This part is the frame of a small tracked robot: it carries the payload, two gearmotors and two idler wheels. Datum: middle of its top face, x across, y along the travel.

- Axles lie 21 mm below the top at y = ±53.1.
- Motors sit at +x +y and -x -y, their mounting faces 36.5 mm from the centre line. Each has a 7 mm boss, 2 mm high, round the shaft. Three M3 threads lie on a 26 mm circle centred 6 mm nearer mid-length than the shaft, one of them pointing to mid-length. The body is 33 mm across, about the same centre.
- A rotating coupling starts 39 mm from the centre line.
- Idlers at the other two corners turn on M4 bolts that need 3.8 mm of adjustment along y.
- A holder for two lithium cells, 75 x 40 mm, is taped underneath with 1 mm foam, crosswise, its centre at x = -1.5, y = -3.
- The motors' driver board hangs 5 mm below the sheet in the -x +y quarter, and its pins stand 1.8 mm above it. Its bracket lies against the sheet's underside, between y = 29.6 and 50.6, and is held by two M2.5 screws through the idler's tab there, at y = 34.1, 12.5 and 29.5 mm below the top.
- Customers' boards, of varied hole patterns, go on top, with cables passing through.
- Payload 20 N, centred.
- Nothing may hang more than 39 mm below the top.
- 3,000 a year.

Four axles must stay true to each other, so I make top and supports from one piece: 2 mm 5052 sheet, laser-cut, with four tabs folded down. Two millimetres fills the space from the motor's face to the end of its boss, and leaves 0.5 mm to the coupling.

The tabs are 41 mm long and reach 36 mm below the top, which leaves 2 mm of metal under the lowest motor screw. Reliefs 1 mm wide at the tabs' inner ends let each fold without tearing the sheet beside it. The idler holes are slots, 4.5 mm wide with 3.8 mm of travel.

The top is 136 mm long. Six slots, 4 mm wide, and five 3.8 mm holes take boards of different patterns. None of them lies over the cell holder: only 1 mm of tape parts it from the sheet, so no nut would fit there and a screw could pierce a cell. The driver's bracket closes the +y slot at -x from about y = 30 to 50. Elsewhere screws and nuts may stand out 2.4 mm below the sheet, an M3 nut's height, for the motors start at 2.5 mm and the driver's pins at 3.2 mm. A 13.5 mm hole passes cables. The payload bends the middle with 20 N x 106 mm / 4 = 530 N mm, which gives 11 MPa. The tabs also have fourteen 3 mm holes: two hold the driver's bracket, and the rest are spare.

CAD program (build123d, mm):

```python
"""Deck."""

import math
from build123d import *

PITCH = 7.6
AXLE_Y = 53.1
SHEET = 2
BEND_R = 2  # one thickness, the least that 5052 bears
DECK_L, DECK_W, DECK_CORNER = 136, 74, 0.8
AXLE_DROP = 21
TAB_OUT = 38.5
TAB_IN = TAB_OUT - SHEET
BEND_X = TAB_IN - BEND_R
TAB_Y, TAB_L, TAB_DEPTH, TAB_CORNER = 46.5, 41, 36, 4
RELIEF_W, RELIEF_X = 1, 33.5  # bend reliefs
SLOT_W = 4
SLOTS = [(13, -59, -25.5), (28.5, -58.5, -29.5), (28.5, 29.5, 58.5)]  # off centre, from, to; each on both sides
CABLE_HOLE_Y, CABLE_HOLE_D = -42.5, 13.5
DECK_HOLES, DECK_HOLE_D = [(0, -26.5), (-21.5, 26.5), (-21.5, 54), (21.5, 39), (21.5, 54)], 3.8  # none over the cell holder, which spans y = -23 to 17
SPARE_HOLES, SPARE_D = [(-19, 8.5), (-19, -8.5), (-11, 0)], 3  # from the axle: toward the deck's end, up; on the -x +y tab the first two hold the driver's bracket
MOTOR_SPARE_HOLE = (-5.5, -6.5)  # a fourth, on the motors' tabs
M3_CLEAR, M4_CLEAR, BOSS_CLEAR = 3.4, 4.5, 7.4
IDLER_TRAVEL = PITCH / 2  # a slot under the idler's washers sets the sag, over one link's length of track
MOTOR_OFFSET = 6
MOTOR_PCD = 26
MOTOR_HOLES = [(MOTOR_PCD / 2 * math.cos(math.radians(a)) - MOTOR_OFFSET, MOTOR_PCD / 2 * math.sin(math.radians(a))) for a in (60, 180, 300)]


def deck_top():
    """The deck's flat top, up to where the bends begin."""
    with BuildSketch(mode=Mode.PRIVATE) as top:
        Rectangle(2 * BEND_X, DECK_L)
        fillet(top.vertices(), DECK_CORNER)
        Rectangle(DECK_W, 2 * TAB_Y - TAB_L - RELIEF_W)
        with GridLocations(DECK_W, 2 * TAB_Y - TAB_L - RELIEF_W, 2, 2):
            SlotOverall(DECK_W - 2 * RELIEF_X, RELIEF_W, mode=Mode.SUBTRACT)
        for off, start, end in SLOTS:
            with Locations((off, (start + end) / 2), (-off, (start + end) / 2)):
                SlotCenterToCenter(end - start, SLOT_W, rotation=90, mode=Mode.SUBTRACT)
        with Locations(DECK_HOLES):
            Circle(DECK_HOLE_D / 2, mode=Mode.SUBTRACT)
        with Locations((0, CABLE_HOLE_Y)):
            Circle(CABLE_HOLE_D / 2, mode=Mode.SUBTRACT)
    return top.sketch


def tab_holes(for_motor, up):
    """About the axle; x points toward the deck's end, and y up (1) or down (-1)."""
    with BuildSketch(mode=Mode.PRIVATE) as holes:
        with Locations(SPARE_HOLES):
            Circle(SPARE_D / 2)
        if for_motor:
            Circle(BOSS_CLEAR / 2)
            with Locations(MOTOR_HOLES):
                Circle(M3_CLEAR / 2)
            with Locations((MOTOR_SPARE_HOLE[0], up * MOTOR_SPARE_HOLE[1])):
                Circle(SPARE_D / 2)
        else:
            SlotCenterToCenter(IDLER_TRAVEL, M4_CLEAR)
    return holes.sketch


with BuildPart() as deck:
    extrude(deck_top(), amount=-SHEET)
    for side in (-1, 1):
        for end in (-1, 1):
            with BuildSketch(Plane.XZ.offset(-end * TAB_Y)):
                with Locations((side * BEND_X, -SHEET - BEND_R)):
                    Circle(BEND_R + SHEET)
                    Circle(BEND_R, mode=Mode.SUBTRACT)
                    Rectangle(TAB_L, TAB_L, align=(Align.MIN if side > 0 else Align.MAX, Align.MIN), mode=Mode.INTERSECT)
            extrude(amount=TAB_L / 2, both=True)
            with BuildSketch(Plane.YZ.offset(side * TAB_IN)) as tab:
                with Locations((end * TAB_Y, -TAB_DEPTH)):
                    Rectangle(TAB_L, TAB_DEPTH - SHEET - BEND_R, align=(Align.CENTER, Align.MIN))
                fillet(tab.vertices().group_by(Axis.Y)[0], TAB_CORNER)
                with Locations((end * AXLE_Y, -AXLE_DROP)):
                    add(tab_holes(for_motor=side == end, up=end), rotation=90 - 90 * end, mode=Mode.SUBTRACT)
            extrude(amount=SHEET, dir=(side, 0, 0))

result = deck.part
```
